Middle gear of a two-stage reduction in a flooded pool cleaner, 4.5:1 in each stage. It turns with a 6.35 mm hexagon shaft at about 144 rpm. Both partners turn on one other axis, 44 mm away.

Along the shaft, from the left bearing's inner face:
- driven partner, 72 teeth, module 1, 20°: 3.2 to 8.7 mm
- driving pinion, 16 teeth, same module: 9.7 to 17.2 mm
- right bearing's face: 34.8 mm. Both bearings' inner races are 11.2 mm across.

From 17.2 mm on, a rotor 76.2 mm across turns on the other axis. The case leaves a diameter of 15.6 mm up to 1.2 mm, 23.4 mm up to 8.5 mm, 79.4 mm up to 17.9 mm and 11.4 mm beyond.

At stall the driven gear takes 1 N m. Sand and chlorinated water get in, and there is no grease. 40,000 a year.

Running wet without grease calls for acetal: it slides well, and unlike nylon it hardly swells, so the 44 mm centres stay right. Injection moulding makes both sets of teeth in one piece.

A 72-tooth wheel, 5.5 mm wide, meets the driving pinion. A 16-tooth pinion, 7.5 mm wide, covers the driven gear's full face. At stall that mesh carries 1 N m / 36 mm = 28 N, and the teeth bend with 28 / (5.5 × 1 × 0.3) = 17 MPa.

The rotor next door limits the hub. At 10.4 mm across it passes the rotor by 0.7 mm. It reaches to the right bearing and so sets the gear's place; on the left 0.2 mm stay free.

A hexagon bore drafted over its whole length would be loose. So only a short land under the wheel, 2.75 mm long and 6.31 mm across flats, grips the shaft, and the bore opens from there to both ends. The wheel has a thin web in the middle, which keeps the moulding even.

CAD program (FreeCAD, mm):

```python
"""Compound gear. Its hub lies against the right bearing, and leaves room at the left one for the pips of its gates.

z runs along the shaft toward the right bearing; z = 0 is the wheel's left face, 10.2 mm from the left bearing's inner face.
"""

import math
import FreeCAD as App
import Part
from FreeCAD import Vector

DRAFT = 0.7
SLOPE = math.tan(math.radians(DRAFT))
BEARING_W = 6
RACE_R = 5.6
MODULE, PINION_Z, WHEEL_Z, BACKLASH = 1, 16, 72, 0.3
HEX_AF = 6.35
HEX_TIGHT = HEX_AF - 0.04
PINION_W = 7.5
GEAR_W = 5.5
COMPOUND_X = -66
OUTER_BEARING_X = -82.2
IDLER_BEARING_X = -41.4


def polar(r, degrees, z=0.0):
    return Vector(r * math.cos(math.radians(degrees)), r * math.sin(math.radians(degrees)), z)


def peg(z0, z1, d, slope=SLOPE):
    """An upright boss, d across at z0, whose radius changes by slope toward z1."""
    height = abs(z1 - z0)
    return Part.makeCone(d / 2, d / 2 + slope * height, height, Vector(0, 0, z0), Vector(0, 0, z1 - z0))


def hexagon(across_flats, z=0.0):
    return Part.makePolygon([polar(across_flats / math.sqrt(3), 60 * k, z) for k in (0, 1, 2, 3, 4, 5, 0)])


def tapered_hexagon(across_flats, z0, z1, taper):
    """A hexagonal prism that widens by taper degrees a side from z0 to z1."""
    growth = 2 * abs(z1 - z0) * math.tan(math.radians(taper))
    return Part.makeLoft([hexagon(across_flats, z0), hexagon(across_flats + growth, z1)], True, True)


def gear(teeth, z=0.0):
    """Involute teeth of 20 degrees, the first on the x axis."""
    pitch = MODULE * teeth / 2
    base, root, tip = pitch * math.cos(math.radians(20)), pitch - 1.25 * MODULE, pitch + MODULE
    involute = lambda r: math.degrees(math.tan(math.acos(base / r)) - math.acos(base / r))
    half = lambda r: 90 / teeth - math.degrees(BACKLASH / 4 / pitch) + involute(pitch) - involute(max(r, base))
    start, edges = max(base, root), []
    flank = (start, pitch, tip)
    for k in range(teeth):
        at = lambda r, side, step=0: polar(r, 360 * (k + step) / teeth + side * half(r), z)
        if start > root:
            edges.append(Part.LineSegment(at(root, -1), at(start, -1)).toShape())
        edges.append(Part.Arc(*[at(r, -1) for r in flank]).toShape())
        edges.append(Part.LineSegment(at(tip, -1), at(tip, 1)).toShape())
        edges.append(Part.Arc(*[at(r, 1) for r in flank[::-1]]).toShape())
        if start > root:
            edges.append(Part.LineSegment(at(start, 1), at(root, 1)).toShape())
        edges.append(Part.LineSegment(at(root, 1), at(root, -1, 1)).toShape())
    return Part.Face(Part.Wire(edges))


def gear_wheel():
    """72 teeth on a rim and a middle web."""
    rim = MODULE * WHEEL_Z / 2 - 3.6
    wheel = gear(WHEEL_Z).extrude(Vector(0, 0, GEAR_W))
    for face, way in ((0, 1), (GEAR_W, -1)):
        start, axis = Vector(0, 0, face - way), Vector(0, 0, way)
        pocket = Part.makeCone(rim, rim - 0.1, 2.7, start, axis)
        hub = Part.makeCone(6.4, 6.5, 2.7, start, axis)
        wheel = wheel.cut(pocket.cut(hub))
    return wheel


nose, sleeve = OUTER_BEARING_X + BEARING_W + 0.2 - COMPOUND_X, IDLER_BEARING_X - COMPOUND_X
compound = gear_wheel().multiFuse([
    peg(0, 2, 2 * (MODULE * (PINION_Z / 2 + 1) + 0.2), 0.02),
    gear(PINION_Z, -PINION_W).extrude(Vector(0, 0, PINION_W)),
    peg(-PINION_W, nose, 2 * RACE_R - 0.4, -SLOPE),
    peg(GEAR_W, sleeve, 2 * RACE_R - 0.8, -0.01),
]).removeSplitter()
compound = compound.cut(Part.Face(hexagon(HEX_TIGHT)).extrude(Vector(0, 0, GEAR_W / 2)))
compound = compound.cut(tapered_hexagon(HEX_AF, GEAR_W / 2, sleeve, 0.6))
compound = compound.cut(tapered_hexagon(HEX_AF + 0.1, 0, nose, DRAFT))

result = compound
Part.show(result)
```
